The last turning part of a welding robot's wrist joins a reducer to the tool, and 100 are needed a year. Its front has the holes and recess of ISO 9409-1-40-4-M6: four M6 on a 40 mm circle, a 6 mm dowel hole on the same circle and a 25 mm centring recess. The reducer's output face lies 36 mm behind that front. It is 52 mm across, closed in the middle, and has eight M3 threads on a 44 mm circle. The reducer's case, which doesn't turn with it, begins 3 mm behind that face. A shaft seal for a 62 mm diameter runs on this part, 6 to 14 mm behind the front. The tool weighs 6 kg, with its centre 80 mm in front; the drive's peak torque is 33 N m. Spatter and dust reach the front.

Everything here is round about one axis, so I turn it from tempered 42CrMo4 bar and drill it on the mill. Steel gives the M6 threads a long life through tool changes. For the seal, tempered bar alone is too soft: it has about 30 HRC, and a seal's track that dust can reach needs 55. So the band from 4 to 16 mm behind the front is induction-hardened to 55 HRC, ahead of the drilling, and then plunge-ground, because turning leaves a fine spiral that can pump grease past the lip. The lathe leaves 0.3 mm on the band's diameter for the wheel.

The outside is 62 mm for the seal. The flange goes in through the seal back first, and a shaft of this size needs a lead-in 2 mm deep. A plain 0.5 mm chamfer would be 1.5 mm short of that, and the lip could catch there and be cut. So the back edge is chamfered 2 mm deep at 20° to the axis, which makes it 5.5 mm long. At the back a 52 mm recess, 2 mm deep, fits over the reducer's output and centres the flange.

The reducer's screws have to go in from the front, through the tool's own hole pattern. The two circles differ by only 2 mm in radius, so I turn the M3 holes 22.5° from the M6 threads and the dowel. About 2 mm of metal then remains between neighbouring holes. The M3 heads sink 17 mm deep, which leaves 19 mm clamped and keeps the tool's face clear.

The M6 threads are 11 mm deep, and the dowel hole is reamed 8 mm deep.

The model, in build123d:

```python
"""Tool flange."""

import math
from typing import NamedTuple
from build123d import *

X, Y, Z = Vector(1, 0, 0), Vector(0, 1, 0), Vector(0, 0, 1)
SCREW_PITCH = {3: 0.5, 4: 0.7, 5: 0.8, 6: 1, 8: 1.25, 10: 1.5, 12: 1.75, 16: 2}
CLEARANCE = {3: 3.4, 4: 4.5, 5: 5.5, 6: 6.6, 8: 9, 10: 11, 12: 13.5, 16: 18}  # ISO 273
COUNTERBORE = {3: 6.5, 4: 8, 5: 10, 6: 11, 8: 15, 10: 18, 12: 20, 16: 26}  # DIN 974
CLINCH = {4: (5.4, 7.9), 5: (6.4, 8.7)}  # self-clinching nuts: shank, body
LEAD = 0.5  # lead-in chamfer


def spot(out, level, u, v):
    """The point (u, v) on the plane square to a main axis at that level: (y, z) for X, (x, z) for Y, (x, y) for Z."""
    return Vector(level, u, v) if abs(out.X) > 0.5 else Vector(u, level, v) if abs(out.Y) > 0.5 else Vector(u, v, level)


def ring(out, level, circle, count, start=0, centre=(0, 0)):
    turns = [math.radians(start + 360 * k / count) for k in range(count)]
    return [spot(out, level, centre[0] + circle / 2 * math.cos(a), centre[1] + circle / 2 * math.sin(a)) for a in turns]


def point(place, *p):
    return (place * Pos(Vector(*p))).position


def heading(place, *v):
    return (point(place, *v) - place.position).normalized()


def facing(at, out, x_dir=None):
    """The place at a point whose z looks along out."""
    return Location(Plane(at, x_dir=x_dir, z_dir=out))


class Holes(NamedTuple):
    """Like holes. out points out of the metal; sink is a counterbore (diameter, height) that rises above the spots."""
    spots: list
    out: Vector
    d: float
    depth: float
    pitch: float = 0
    blind: bool = False
    sink: tuple = ()
    reamed: bool = False
    countersink: float = 0


class Screws(NamedTuple):
    """Like screws. The spots lie under the heads; grip is what they clamp."""
    spots: list
    out: Vector
    size: int
    length: float
    grip: float
    standard: str = "ISO4762"

    def at(self, *places):
        return self._replace(spots=[point(p, s) for p in places for s in self.spots], out=heading(places[0], self.out))

    def clearance(self, sunk=0):
        return Holes(self.spots, self.out, CLEARANCE[self.size], self.grip, sink=(COUNTERBORE[self.size], sunk) if sunk else ())

    def tapped(self, through=0):
        pitch = SCREW_PITCH[self.size]
        depth = through or math.ceil(self.length - self.grip + 1.5 * pitch)
        return Holes([s - self.out * self.grip for s in self.spots], self.out, self.size, depth, pitch, blind=not through)

    def clinched(self, sheet):
        """The holes for their self-clinching nuts."""
        return Holes([s - self.out * self.grip for s in self.spots], self.out, CLINCH[self.size][0], sheet)


class Seat(NamedTuple):
    """A machined round recess, from the middle of its floor up along out."""
    floor: Vector
    out: Vector
    d: float
    height: float
    lead: float = 0


class Pocket(NamedTuple):
    """A milled flat or pocket, from its floor at level up along out; radius 0 faces the piece off."""
    out: Vector
    level: float
    us: tuple
    vs: tuple
    height: float
    radius: float = 0


class Keyseat(NamedTuple):
    """A round-ended slot; floor is the middle of its floor."""
    floor: Vector
    out: Vector
    width: float
    length: float
    height: float
    along: Vector = Z
    through: bool = False


class Turned(NamedTuple):
    """A turned piece along z: its steps outside and inside as (diameter, from, to)."""
    outside: list
    inside: list = []
    chamfer: float = LEAD


class Reducer(NamedTuple):
    """A reducer with its own output bearing: output face at z = 0, motor toward +z."""
    output: float
    length: float
    pilot: tuple  # diameter, from, to
    flange: tuple
    bore: float


BASE_Z = 1422
SHOULDER_X, SHOULDER_Z = 170, 398
LOWER_LENGTH = 735
FOREARM_RISE, FOREARM_LENGTH = 200, 860
FLANGE_X = 110
POSE = {"J1": 12, "J2": -37, "J3": -11, "J4": 0, "J5": 116, "J6": 0}  # J2 forward from upright, J3 up from square, J5 down
BASE = Pos(0, 0, BASE_Z)
TURRET = BASE * Rot(0, 0, POSE["J1"])
SHOULDER = TURRET * Pos(SHOULDER_X, 0, SHOULDER_Z) * Rot(0, POSE["J2"], 0)
ELBOW = SHOULDER * Pos(0, 0, LOWER_LENGTH) * Rot(0, -POSE["J3"], 0)
FOREARM = ELBOW * Pos(0, 0, FOREARM_RISE) * Rot(POSE["J4"], 0, 0)
WRIST = FOREARM * Pos(FOREARM_LENGTH, 0, 0) * Rot(0, POSE["J5"], 0)
TOOL = WRIST * Rot(POSE["J6"], 0, 0) * facing((FLANGE_X, 0, 0), X, Z)  # z out of the flange's front, x toward the dowel hole
WRIST_REDUCER = Reducer(52, 28, (63, 3, 22), (79, 22, 28), 8)  # flat strain wave, size 17
WRIST_SEAL = (62, 85, 8)
J6_UNIT = facing((74, 0, 0), -X, Y)
J6_OUTPUT_SCREWS = Screws(ring(Z, -19, 44, 8, 22.5), -Z, 3, 25, 19)
FLANGE_BACK = J6_UNIT.position.X - FLANGE_X
TOOL_FLANGE = Turned([(WRIST_SEAL[0], FLANGE_BACK - 2, 0)], [(WRIST_REDUCER.output, FLANGE_BACK - 2, FLANGE_BACK), (20, FLANGE_BACK, -6), (25, -6, 0)])  # holes and recess of ISO 9409-1-40-4-M6
# The seal runs on the outside from z = -14 to -6: from -16 to -4 it is induction-hardened to 55 HRC, then plunge-ground
SEAL_LEAD = (2, 5.5)  # deep, long: the chamfer on the back edge, at 20 degrees to the axis, that opens the seal's lip
ADAPTER_SCREWS = Screws(ring(Z, 7, 40, 4, 45), Z, 6, 16, 7)
DOWEL = Vector(20, 0, 0)


def across(size, middle=0):
    return middle - size / 2, middle + size / 2


def rounded(corners):
    """A face through corners (x, y) or (x, y, radius)."""
    face = Face(Wire.make_polygon([c[:2] for c in corners]))
    for x, y, *radius in corners:
        if radius and radius[0]:
            face = face.fillet_2d(radius[0], [face.vertices().sort_by_distance((x, y, 0))[0]])
    return face if face.normal_at().Z > 0 else -face


def oblong(us, vs, radius=0):
    return rounded([(us[0], vs[0], radius), (us[1], vs[0], radius), (us[1], vs[1], radius), (us[0], vs[1], radius)])


def teardrop(a, b):
    """The face inside a band round two circles (x, y, radius)."""
    ca, cb = Vector(a[:2]), Vector(b[:2])
    way = (cb - ca).normalized()
    left, right = (way.rotate(Axis.Z, side * math.degrees(math.acos((a[2] - b[2]) / (cb - ca).length))) for side in (1, -1))
    return Face(Wire([Edge.make_three_point_arc(ca + left * a[2], ca - way * a[2], ca + right * a[2]), Edge.make_line(ca + right * a[2], cb + right * b[2]),
                      Edge.make_three_point_arc(cb + right * b[2], cb + way * b[2], cb + left * b[2]), Edge.make_line(cb + left * b[2], ca + left * a[2])]))


def spun(outline):
    """The solid that an outline of (radius, z) or (radius, z, fillet) sweeps about z."""
    return Solid.revolve(Plane.XZ * rounded(outline), 360, Axis.Z)


def lathe_line(steps, edge, inside=False):
    """The (radius, z) corners of turned steps, with a chamfer on each edge that stands out."""
    sign, line = -1 if inside else 1, []
    for k, (d, start, end) in enumerate(steps):
        first = edge and (k == 0 or sign * (d - steps[k - 1][0]) > 2 * edge)
        last = edge and (k == len(steps) - 1 or sign * (d - steps[k + 1][0]) > 2 * edge)
        line += [(d / 2 - sign * edge, start), (d / 2, start + edge)] if first else [(d / 2, start)]
        line += [(d / 2, end - edge), (d / 2 - sign * edge, end)] if last else [(d / 2, end)]
    return line


def turn(piece, place=Location()):
    outside = lathe_line(piece.outside, piece.chamfer)
    inside = lathe_line(piece.inside, piece.chamfer, True) or [(0, outside[0][1]), (0, outside[-1][1])]
    revolve(place * (Plane.XZ * rounded(outside + inside[::-1])), Axis(place))


def tap_drill(holes):
    return round(holes.d - holes.pitch + 0.01, 1)


def cutters(feature):
    """The solids that a machined feature takes away."""
    if isinstance(feature, Pocket):
        plane = Plane.YZ if feature.out.X else Plane.XZ if feature.out.Y else Plane.XY
        floor = Pos(spot(feature.out, feature.level, 0, 0)) * (plane * oblong(feature.us, feature.vs, feature.radius))
        return [Solid.extrude(floor, feature.out * feature.height)]
    if isinstance(feature, Keyseat):
        ends = [(x, 0, feature.width / 2) for x in across(feature.length - feature.width)]
        return [Solid.extrude(facing(feature.floor, feature.out, feature.along) * teardrop(*ends), feature.out * feature.height)]
    r = feature.d / 2
    if isinstance(feature, Seat):
        top, lead = feature.height, feature.lead
        mouth = [(r, top - lead), (r + lead, top)] if lead else [(r, top)]
        return [facing(feature.floor, feature.out) * spun([(0, 0), (r, 0), *mouth, (0, top)])]
    if feature.sink:
        line = [(0, feature.sink[1]), (feature.sink[0] / 2, feature.sink[1]), (feature.sink[0] / 2, 0), (r, 0)]
    elif feature.countersink:
        line = [(0, 0), (feature.countersink / 2, 0), (r, r - feature.countersink / 2)]
    else:
        line = [(0, 0), (r, 0)]
    line.append((r, -feature.depth))
    if feature.blind and feature.pitch:
        core, deep = tap_drill(feature) / 2, feature.depth + 2 * feature.pitch
        line += [(core, -feature.depth), (core, -deep), (0, -deep - 0.6 * core)]
    else:
        line.append((0, -feature.depth - 0.6 * r * feature.blind))
    tool = spun(line)
    return [facing(s, feature.out) * tool for s in feature.spots]


def machine(*features):
    add([solid for feature in features for solid in cutters(feature)], mode=Mode.SUBTRACT)


TOOL_FLANGE_CUTS = [J6_OUTPUT_SCREWS.at(TOOL.inverse() * WRIST * J6_UNIT).clearance(17), ADAPTER_SCREWS.tapped(), Holes([DOWEL], Z, 6, 8, blind=True, reamed=True)]

(d, back, _), (deep, long) = TOOL_FLANGE.outside[0], SEAL_LEAD

with BuildPart() as flange:
    turn(TOOL_FLANGE)
    add(spun([(d / 2 - deep, back), (d / 2 + deep, back), (d / 2 + deep, back + 2 * long)]), mode=Mode.SUBTRACT)  # the cutter runs on past the outside
    machine(*TOOL_FLANGE_CUTS)

result = flange.part
```
